A thin carrier is needed to hold four O-rings between a flat NG6 subplate and the flat underside of a valve block.

1. O-rings 9.25 × 1.78 mm, centred on the ports: x ±8.75 and y ±10.4 from the middle. They must stay in place while the stack is put together, and be squeezed by 10 to 30%.
2. M5 studs at (21.5, ±15.5) and (-19, ±16.25) pass through; a 3 mm pin passes at (-11.5, 16.25).
3. The block measures 57.15 × 44.45 mm. It has a recess at its centre, 3.3 mm across and 1.2 deep, and an arrow on its y -22.2 side at x -15.3. The subplate is plain there.
4. A fitter must see which way it goes, and notice if it lies upside down.
5. Clamped metal to metal, 210 bar, damp air. 2,000 a year.

Squeeze fixes the thickness: 1.27 mm sheet leaves a 1.78 mm cord compressed by 29%, near the upper limit. The rings are 12.81 mm outside and the holes 12.7, so they grip lightly and stay put.

At 2,000 a year of a flat part full of holes, I stamp DC01 and zinc plate it. Pressing also raises a 2.9 mm nib, 0.75 mm high, which laser cutting could not. The nib enters the block's recess; with the plate upside down it stands on the subplate and the plate rocks. A half-round notch in the edge lines up with the arrow.

Stud holes are 5.5 mm. An NG6 subplate may have each stud 0.1 mm out of place, so two can be 0.2 mm off their pitch: a pair of 5.1 mm holes would take up only 0.1 mm, and this pair takes up 0.5 mm. The price of the port pattern is a web of only 0.89 mm between neighbouring seal holes, thinner than the sheet. Those holes should be pierced at separate stations, and flatness checked.

CAD program (OpenSCAD, mm):

```openscad
// Seal plate.

$fn = 96;

PORT_AB = 8.75;
PORT_PT = 10.4;
WORK_PORTS = [[PORT_AB, 0], [-PORT_AB, 0]];
THROUGH_PORTS = [[0, PORT_PT], [0, -PORT_PT]];
STUDS = [[21.5, -15.5], [-19, -16.25], [-19, 16.25], [21.5, 15.5]];
PIN_AT = [-11.5, 16.25];
WIDTH = 44.45;
CENTRE_L = 57.15;
ARROW_X = -15.3;
PLATE_T = 1.27;
PLATE_R = 2;
SEAL_HOLE_D = 12.7;
STUD_HOLE_D = 5.5;  // M5 studs, each up to 0.1 out of place
PLATE_PIN_D = 3.3;
NOTCH_D = 4;
NOTCH_AT = [ARROW_X, -WIDTH / 2];  // the notch lies under the body's arrow
NIB_D = 2.9;
NIB_H = 0.75;
eps = 0.01;

module circles(d, places) {
    for (p = places) translate(p) circle(d = d);
}

module outline() {
    difference() {
        offset(r = PLATE_R)
            square([CENTRE_L - 2 * PLATE_R, WIDTH - 2 * PLATE_R], center = true);
        circles(SEAL_HOLE_D, concat(WORK_PORTS, THROUGH_PORTS));
        circles(STUD_HOLE_D, STUDS);
        circles(PLATE_PIN_D, [PIN_AT]);
        circles(NOTCH_D, [NOTCH_AT]);
    }
}

module plate() {
    difference() {
        union() {
            linear_extrude(PLATE_T) outline();
            translate([0, 0, PLATE_T])
                cylinder(d = NIB_D, h = 2 * NIB_H, center = true);
        }
        translate([0, 0, -eps]) cylinder(d = NIB_D, h = NIB_H + eps);
    }
}

plate();
```
